Your lens forms the picture in a very small wide-angle camera, 50,000 a year. Datum is the underside of the aperture stop, a 0.05 mm foil with a 0.38 mm hole, which rests on your lens. Above it a spreading lens of -1.1 mm focal length has its back 0.70 mm from the datum. Below, the image sensor's glass starts at 1.53 mm and its pixels lie 0.4 mm deeper, in a field of 2.05 x 1.55 mm; the whole round picture should fall within the short side. The mount's bore is 3.45 mm (+0.045/-0.025) and ends 1.33 mm below the datum. The lens goes in from that end and is glued there. It must centre by the bore alone, and nobody will be able to clean its faces, so protect them in handling.

Acrylic moulded on diamond-turned inserts gives aspheric faces at a cost that suits a throwaway camera. Most of the bending is done by the lower face, a bulge of 0.44 mm radius at its tip. The upper face is a gentler crown of 1.15 mm radius. Together, 0.75 mm apart on the axis, they have a focal length of about 0.77 mm.

The crown's tip lies 0.015 mm below the flange, so the foil rests on the flange and never on the polished face. The flange is 1.05 mm high and reaches 0.285 mm below the bulge, so the lens can be put down without scratching it. It ends inside the mount, which leaves room for glue.

The rim is 3.4 mm, +0.025/-0.045: it always enters the bore, with as little play as the moulds allow. The gate sits on a flat 0.35 mm deep, so its scar can't push the lens off centre.

The part in FreeCAD (millimetres):

```python
"""Rear lens. A crown close behind the stop, and a bulge that forms the picture, guarded by the lens's foot.
The origin is the bulge's tip, with z toward the stop, whose underside (the brief's datum) lies at z = 0.765."""

import math

import FreeCAD as App
import Part
from FreeCAD import Vector

GATE_FLAT, DEEP_GATE_FLAT = 0.2, 0.35  # a flat keeps the gate's scar off the bore round it; the deep one is for pieces that fit their bore closely
LENS_D = 3.4
REAR_T = 0.75
CROWN = dict(radius=-1.15, conic=0, quartic=1.0, rim=0.3)  # the rear lens's face
BULGE = dict(radius=0.44, conic=-1, quartic=0, rim=0.5)  # its back
DISH_D = 0.9
MOAT_D, REAR_FLANGE_H = (1.1, 2.0), 1.05  # round the bulge, at its root and at the lens's foot
REAR_GAP = 0.015
REAR_LENS_TOP = REAR_T + REAR_GAP


def gate_flat(diameter, depth=GATE_FLAT):
    """What is cut from a round moulding to leave the flat for its gate."""
    return Part.makeBox(diameter, diameter, diameter, Vector(-diameter / 2, diameter / 2 - depth, -diameter / 2))


def asphere(vertex, radius, conic, quartic, rim):
    """Points of a lens surface from the axis to its rim: a conic section and a term in the fourth power. A positive radius curves upward."""
    return [Vector(r, 0, vertex + r**2 / radius / (1 + math.sqrt(1 - (1 + conic) * (r / radius) ** 2)) + quartic * r**4) for r in (rim * k / 16 for k in range(17))]


def surface(points):
    """A smooth curve through a lens surface's points, level on the axis."""
    p0, p1, p2 = points[-3:]
    curve = Part.BSplineCurve()
    curve.interpolate(Points=points, InitialTangent=Vector(1, 0, 0), FinalTangent=(p2 * 3 - p1 * 4 + p0).normalize())
    return curve.toShape()


face, back, foot = asphere(REAR_T, **CROWN), asphere(0, **BULGE), REAR_LENS_TOP - REAR_FLANGE_H
outline = Part.makePolygon([
    back[-1],
    Vector(MOAT_D[0] / 2, 0, back[-1].z),
    Vector(MOAT_D[1] / 2, 0, foot),
    Vector(LENS_D / 2, 0, foot),
    Vector(LENS_D / 2, 0, REAR_LENS_TOP),
    Vector(DISH_D / 2, 0, REAR_LENS_TOP),
    face[-1],
])
axis = Part.LineSegment(face[0], back[0]).toShape()
profile = Part.Face(Part.Wire([surface(back)] + outline.Edges + [surface(face), axis]))
lens = profile.revolve(Vector(0, 0, 0), Vector(0, 0, 1), 360)
lens = lens.cut(gate_flat(LENS_D, DEEP_GATE_FLAT))

result = lens
Part.show(result)
```
